A compound gear is wanted for the middle of a toy gearbox's train. It turns freely on a ground steel spindle, 2.0 mm across, greased once for life. Heights are in mm above the case boss that it rests on, which is 4.2 across.

- Driven by: a nylon pinion of 13 teeth, shift +0.3, at height -0.25 to 2.55. Below that pinion is its own large wheel, whose top is at -0.25 and which reaches under this gear.
- Drives: a nylon wheel of 33 teeth, shift -0.3, at height 2.65 to 5.05.
- Both mates turn on one axis, 11.5 from the spindle. Teeth are module 0.5, 20 degrees.
- Another gear's face closes the space at 5.45.
- Torque with the car's wheel held: 18 N mm.
- Quantity: 10,000 a year, with no trimming after moulding.

With module 0.5 and 11.5 mm centres, each mesh has 46 teeth in all. This gear is therefore a wheel of 33 and a pinion of 13, in one moulding. The wheel has a shift of -0.3 and the pinion +0.3, opposite to their mates.

Both mates are nylon, so this one is acetal; unlike plastics wear better together.

The wheel is 2.1 mm wide and the pinion 3.1 mm long, 5.2 mm together in a space of 5.45. That leaves 0.25 mm of end float. The bore is 2.1 mm, 0.1 over the spindle for grease, with a lead-in at the pinion's end.

Held, the pinion's teeth carry 18 / 3.25 = 5.5 N over 2.4 mm of width, roughly 14 MPa at the root, which acetal takes.

Another wheel passes close under the lower face. The gate sits in a well 0.5 mm deep, 5 mm from the axis, so its stub touches neither that wheel nor the boss.

CAD program (CadQuery, mm):

```python
"""Second gear. The top of the case boss is at z = 4.15; the gear is drawn 0.15 mm above it, within its end float."""

from math import acos, cos, pi, radians, sin, tan
import cadquery as cq

MODULE, SHIFT, BACKLASH = 0.5, 0.3, 0.12
LONG_TIPS = 0.08  # the wheels' teeth reach this much further: the contact ratio is 1.6, and 1.3 with all play taken up
PINION_TEETH = 13
WHEEL_TEETH = 33
SECOND_Z = (4.3, 6.4, 9.5)
GATE_R, WELL_D, WELL_FLOOR_D, WELL_DEPTH = 5, 2.4, 2, 0.5  # each wheel of the train is gated in a well, clear of its thrust face, which takes the gate's vestige
PIN_D = 2
PLAY = 0.1


def polar(r, angle):
    return r * cos(angle), r * sin(angle)


def teeth(z, count, shift, phase=0):
    """Outline at height z of involute spur teeth of 20 degrees; at phase 0 a tooth points along +x."""
    pitch_r, pressure = MODULE * count / 2, radians(20)
    longer, deeper = (LONG_TIPS, 0) if shift < 0 else (0, LONG_TIPS)
    base, tip, root = pitch_r * cos(pressure), pitch_r + MODULE * (1 + shift) + longer, pitch_r - MODULE * (1.25 - shift) - deeper
    thick = MODULE * (pi / 2 + 2 * shift * tan(pressure)) - BACKLASH / 2

    def half(r):
        angle = acos(min(base / r, 1))
        return thick / (2 * pitch_r) + tan(pressure) - pressure - tan(angle) + angle

    foot = root + MODULE / 4  # the rounded root lies below the mate's tips
    start = max(base, foot)
    middle = (start + tip) / 2
    outline = cq.Workplane("XY", origin=(0, 0, z)).moveTo(*polar(foot, 2 * pi * phase / count - half(start)))
    for k in range(count):
        here, there = (2 * pi * (k + phase + step) / count for step in (0, 1))
        if start > foot:
            outline = outline.lineTo(*polar(start, here - half(start)))
        outline = (
            outline.threePointArc(polar(middle, here - half(middle)), polar(tip, here - half(tip)))
            .threePointArc(polar(tip, here), polar(tip, here + half(tip)))
            .threePointArc(polar(middle, here + half(middle)), polar(start, here + half(start)))
        )
        if start > foot:
            outline = outline.lineTo(*polar(foot, here + half(start)))
        outline = outline.threePointArc(polar(root, (here + there) / 2), polar(foot, there - half(start)))
    return outline.close()


(foot, step, top), bore = SECOND_Z, PIN_D + PLAY
wheel = teeth(foot, WHEEL_TEETH, -SHIFT).extrude(step - foot)
pinion = teeth(step, PINION_TEETH, SHIFT).extrude(top - step)

# bore with a lead-in
pin_hole = (
    cq.Workplane("XZ")
    .polyline([(0, foot), (bore / 2, foot), (bore / 2, top - 0.3), (bore / 2 + 0.3, top), (0, top)])
    .close()
    .revolve(360, (0, 0), (0, 1))
)

# the gate's well
well = cq.Workplane(obj=cq.Solid.makeCone(WELL_D / 2, WELL_FLOOR_D / 2, WELL_DEPTH, cq.Vector(GATE_R, 0, foot)))

result = wheel.union(pinion).cut(pin_hole).cut(well)
```
